Please design the driven roller of a tabletop conveyor. It pulls two round 4 mm polyurethane cords, 16 mm apart and symmetrical about the lane centre, which is the datum. The cord centres must run on a 24 mm circle, because that sets the belt speed at 60 rpm.

The roller sits between two ball bearings with 6 mm bores. Their inner faces are at ±20.9 mm. The inner rings are 8.2 mm across; everything outside that stands still, up to a 15 mm flange. A plain 6 mm pin comes through the front bearing and ends at −7. The gearbox shaft, also 6 mm, comes through the rear one and ends at +10. It has a flat, 5.5 mm across, over its last 10.5 mm.

Torque is 0.2 N m, or 0.6 at stall, in both directions. The cords pull with about 80 N. Both shafts must come out again for repair. We build 600 a year.

A round part with a precise bore is a turning job. In 6061 bar it is light and cuts quickly. One 6 mm H7 bore runs right through, so the pin and the gearbox shaft line up with each other.

The rim is 25 mm across and 39 mm long. Two grooves with a 2 mm round root, 20 mm across at the bottom, put the cord centres on the 24 mm circle. At each end an 8 mm hub stands out to an overall length of 41.2 mm. The hubs touch only the turning inner rings, with 0.3 mm of play at each side, while the rim stays 1.4 mm clear of the fixed flanges.

Two M4 holes at ±15 mm take set screws. The rear one lands in the middle of the shaft's flat, which runs from +10 to +20.5, and the front one on the pin. Both lie outside the grooves, so no cord runs over a hole. Loosening them frees both shafts.

The part in CadQuery (millimetres):

```python
"""Drive roller. A journal pin and the motor's shaft pass through the two bearings into its bore."""

import cadquery as cq

LEAD_IN = 0.3
ROLLER_D, CORD_D, CORD_PITCH_D, CORD_SPACING, ROLLER_CHAMFER = 25, 4, 24, 16, 0.5
DRIVE_L = 39
DRIVE_HUB_L = 41.2
DRIVE_HUB_D = 8
SET_SCREW_AT = 15
SHAFT_D = 6


def roller_rim(z0, z1):
    """A roller's outside from z0 to z1, with its two round grooves, as an open (r, z) profile."""
    r, c, root = ROLLER_D / 2, ROLLER_CHAMFER, (CORD_PITCH_D - CORD_D) / 2
    rim = cq.Workplane("XZ").moveTo(r - c, z0).lineTo(r, z0 + c)
    for z in (-CORD_SPACING / 2, CORD_SPACING / 2):
        rim = (
            rim.lineTo(r, z - CORD_D / 2)
            .lineTo(CORD_PITCH_D / 2, z - CORD_D / 2)
            .threePointArc((root, z), (CORD_PITCH_D / 2, z + CORD_D / 2))
            .lineTo(r, z + CORD_D / 2)
        )
    return rim.lineTo(r, z1 - c).lineTo(r - c, z1)


end, hub, r = DRIVE_L / 2, DRIVE_HUB_L / 2, SHAFT_D / 2
bore = [(DRIVE_HUB_D / 2, end), (DRIVE_HUB_D / 2, hub), (r + LEAD_IN, hub), (r, hub - LEAD_IN)]  # 6 H7
roller = (
    roller_rim(-end, end)
    .polyline(bore + [(x, -z) for x, z in bore[::-1]], includeCurrent=True)
    .close()
    .revolve(360, (0, 0), (0, 1))
)

set_screws = (
    cq.Workplane("XZ")
    .pushPoints([(0, -SET_SCREW_AT), (0, SET_SCREW_AT)])
    .circle(4 / 2)  # M4 set screws
    .extrude(ROLLER_D)
)

result = roller.cut(set_screws)
```
